Datum: the centre and underside of a stored disc tray; x points to the player, y to the rear. Sizes in mm.

- Job: pull one of twelve trays 126 along x, and push it back.
- Trays are stacked at 3.5 pitch. Each has a rear notch at x = 53.5, 4.8 wide from y = 58.3 to 62, then flared. At rest this part moves up and down through all the notches.
- It slides on a floor at z = 0, under a ceiling at z = 4.6, along a rib at y = 69.3 that is 1.4 wide and 2.2 high.
- A wall at y 63.4 to 65.2, 1.2 high, lies between rib and tray.
- Drive: an upright brass pinion at x = 67.5, y = 75.5, module 0.7, 10 teeth shifted by 0.3.
- When the tray is out, a stop at x = 196.7 must catch it.
- Load: 2.5 N in use, 5.8 N if the motor stalls.
- Greased; -30 to 80 °C; 100,000 a year.

The part is a rack with a hook, moulded in PA6: tough enough for the hook, and an easy partner for brass.

The body is 4.3 mm high, which leaves 0.3 mm under the ceiling. A groove 1.6 mm wide in its underside rides the rib and keeps the teeth in mesh. Sixty teeth cover the 126 mm stroke. The right end stands at x = 70.7, so it meets the stop exactly at full stroke.

An arm crosses the low wall with 0.3 mm to spare and ends in a hook 4 mm wide and 2.8 mm high. That is less than the tray pitch, so it holds one tray at a time. Its edges are bevelled 0.7 mm to slip from notch to notch.

At stall the arm's root, 2.6 x 1.5 mm, sees 5.8 N on a 6.7 mm lever: 39 / 1.69 = 23 MPa, which nylon carries.

CAD program (CadQuery, mm):

```python
"""Loading rack. Drawn about the axis of the tray that it draws."""

import math
import cadquery as cq

TRAY_Y = 63
HOME = (69.5, 80)
STROKE = 126
HOOK_X = 53.5
HOOK_W = 4
HOOK_H = 3
HOOK_LEAD = 0.7
BACKLASH = 0.1
LOAD_MODULE, LOAD_TEETH, LOAD_SHIFT = 0.7, 10, 0.3  # the pinion's; deep teeth, which stay in mesh though the rack's floor and rib have some play beside the pinion; the shift keeps the pinion's roots whole
LOAD_R = LOAD_MODULE * LOAD_TEETH / 2
LOADING_AT = (137, 155.5)
FLANGE_H = 4.6
LOAD_RACK_Y, LOAD_RACK_H, LOAD_RACK_LEAD, RUNNER_Y = LOADING_AT[1] - LOAD_R - LOAD_SHIFT * LOAD_MODULE - HOME[1], FLANGE_H - 0.3, 3.2, 69.3


def rack_edge(x, first, last, y, way, m):
    """Corners of the rack teeth first to last; tooth 0 stands at x on the pitch line y, and points along way."""
    half, slope = (math.pi * m / 2 - BACKLASH) / 2, math.tan(math.radians(20))
    shape = ((-1, -1.25), (-1, 1), (1, 1), (1, -1.25))
    return [(x + k * math.pi * m + side * (half - h * m * slope), y + way * h * m) for k in range(first, last + 1) for side, h in shape]


x, front = LOADING_AT[0] - HOME[0], RUNNER_Y - 2
teeth = rack_edge(x, -58, 1, LOAD_RACK_Y, 1, LOAD_MODULE)
ends, half = (x - STROKE - LOAD_RACK_LEAD, x + LOAD_RACK_LEAD), HOOK_W / 2
hook = (half - HOOK_LEAD, 0.2), (half, 0.2 + HOOK_LEAD), (half, HOOK_H - HOOK_LEAD), (half - HOOK_LEAD, HOOK_H)  # bevelled to pass from notch to notch

rack = (
    cq.Workplane("XY")
    .polyline([(ends[1], front), (ends[1], teeth[0][1]), *teeth[::-1], (ends[0], teeth[0][1]), (ends[0], front)])
    .close()
    .extrude(LOAD_RACK_H)
)
groove = cq.Workplane("XY", origin=(ends[0], RUNNER_Y - 0.8, 0)).box(ends[1] - ends[0], 1.6, 2.9, centered=False)
arm = cq.Workplane("XY", origin=(HOOK_X, TRAY_Y - 1, 1.5)).box(
    2 * (half - HOOK_LEAD), front - (TRAY_Y - 1), HOOK_H - 1.5, centered=(True, False, False)
)
hook_end = (
    cq.Workplane("XZ", origin=(HOOK_X, TRAY_Y - 0.2, 0))
    .polyline([*hook, *[(-u, z) for u, z in hook[::-1]]])
    .close()
    .extrude(3.6)
)

result = rack.cut(groove).union(arm).union(hook_end)
```
